Design the housing behind the rolling wrist of a subsea arm. It encloses the wrist's motor and the spindle's tail in oil, and it joins the wrist to the forearm. The oil is kept at sea pressure.

Datums are the spindle's axis and the underside of the cover that closes the housing.

- Cover: four M4 screws, 31 mm to either side of the axis, 18 mm in front of it and 36 mm behind. A gasket, 0.8 mm thick when tight, lies between.
- Two forearm plates, with inner faces 74 mm apart, are held by six M5 screws each. These lie 23 and 51 mm below the cover, at 12 mm in front of the axis and 9 and 30 mm behind.
- Inside, a bearing plate 46 × 56 mm with 10 mm corners sits centred 9 mm behind the axis, its underside 65 mm below the cover.
- Load: 2 kg held 170 mm beyond the cover, and 4 N m of roll.
- Seawater outside. Five a year.

The load is only 2 × 9.81 × 0.17 = 3.3 N m, and the oil balances the sea. Screws and sealing therefore decide the walls.

The housing is one cup milled from 6061-T6 and hard anodised. With no joint but the cover's, nothing else can leak. The pocket is 46 × 56 mm with 10 mm corners, so it locates the bearing plate directly and a stout cutter can reach its floor.

The outside is 74 mm wide, to fill the gap between the forearm plates, which leaves side walls of 14 mm. They need it: an M5 thread 9.5 mm deep, with its run-out and drill point, uses nearly 13 mm. The holes stay blind and the oil stays in.

Front and back carry no side screws and are 5 mm thick; the floor is 4 mm. The cover's M4 threads go into the thick side walls, 9 mm deep, well above the upper row of M5 holes.

The model, in OpenSCAD:

```openscad
// Wrist case. The spindle's axis is z, the cover's underside lies at z = 125, and +y is behind the axis.

$fn = 96;

PITCH = [[4, 0.7], [5, 0.8]];
FORE_HALF = 37;
WRIST_START = 56;
WRIST_FLOOR = 60;
WRIST_FACE = 125;
GASKET_GAP = 0.8;
WRIST_DEPTH = 66;
WRIST_MID = 9;
WRIST_ROOM_W = 46;
WRIST_ROOM_L = 56;
WRIST_SIDE_SCREWS = [for (z = [74, 102], y = [-12, 9, 30]) [z, y]];
WRIST_COVER_SCREWS = [for (x = [-31, 31], y = [-27, 27]) [x, WRIST_MID + y]];
SIDES = [-1, 1];
eps = 0.01;

rim = WRIST_FACE - GASKET_GAP;

function pitch(m) = lookup(m, PITCH);
function tap_drill(m) = round(10 * (m - pitch(m) + 0.02)) / 10;

module block(length, width, height, radius) {
    linear_extrude(height)
        offset(r = radius)
            square([length - 2 * radius, width - 2 * radius], center = true);
}

// Blind threads, down from z = 0; the tap drill runs two and a half pitches further
// and ends in the drill's point.
module tapped(m, depth) {
    r = tap_drill(m) / 2;
    drill_depth = depth + 2.5 * pitch(m);
    rotate_extrude()
        polygon([
            [0, eps],
            [m / 2, eps],
            [m / 2, -depth],
            [r, -depth],
            [r, -drill_depth],
            [0, -drill_depth - r / tan(59)]
        ]);
}

module wrist_block(z, height) {
    translate([0, WRIST_MID, z])
        block(2 * FORE_HALF, WRIST_DEPTH, height, 5);
}

module wrist_room(z, height) {
    translate([0, WRIST_MID, z])
        block(WRIST_ROOM_W, WRIST_ROOM_L, height, 10);
}

difference() {
    wrist_block(WRIST_START, rim - WRIST_START);
    wrist_room(WRIST_FLOOR, rim - WRIST_FLOOR + eps);

    for (spot = WRIST_COVER_SCREWS)
        translate([spot[0], spot[1], rim])
            tapped(4, 9);

    for (side = SIDES, spot = WRIST_SIDE_SCREWS)
        translate([side * FORE_HALF, spot[1], spot[0]])
            rotate([0, side * 90, 0])
                tapped(5, 9.5);
}
```
